A small tracked robot has two upright side plates, and this part keeps them parallel at the right distance.

- Inner faces of the plates: 75 mm apart.
- Each plate is 2 mm thick, with a 3.4 mm hole on the part's axis for an M3 screw put in from outside.
- Load: up to 20 N along the axis, push or pull, when the robot skids sideways or a track jams.
- A gearmotor's round body passes within 3.2 mm of the axis when it is taken out, so nothing may reach further out than 3.1 mm.
- Pupils assemble it with a screwdriver and a small spanner, and may take it apart several times.
- Needed: 4,000 a year.

The length is the function: 75 mm between two square faces. The load hardly counts, since 20 N on the section beside the thread is under 2 MPa.

I use brass hexagon bar, 5 mm across flats, sawn to length, then faced, drilled and tapped M3 at both ends. Brass cuts cleanly and its threads stand repeated assembly. The flats let a spanner hold the tie while the screw is turned; a round bar would spin. Across its corners it measures 5.8 mm, so it reaches 2.9 mm from the axis and clears the motor whichever way it ends up turned. At the flats 1 mm of wall remains outside the thread.

The threads are 7.5 mm deep in 10 mm holes. An M3 x 8 screw through a 2 mm plate enters 6 mm, so it clamps before it runs out of thread.

CAD program (CadQuery, mm):

```python
"""Cross tie."""

import math

import cadquery as cq

M3 = 3
M3_PITCH = 0.5
SIDE_GAP = 75
HEX_AF, HEX_THREAD, HEX_DRILLED = 5, 7.5, 10  # brass hexagon bar; depth of its M3 threads and of their holes
length = SIDE_GAP

bar = (
    cq.Workplane("XY")
    .polygon(6, HEX_AF / math.cos(math.radians(30)))
    .extrude(length)
    .faces(">Z")
    .workplane()
    .cboreHole(M3 - M3_PITCH, M3, HEX_THREAD, HEX_DRILLED)
    .faces("<Z")
    .workplane()
    .cboreHole(M3 - M3_PITCH, M3, HEX_THREAD, HEX_DRILLED)
)

result = bar
```
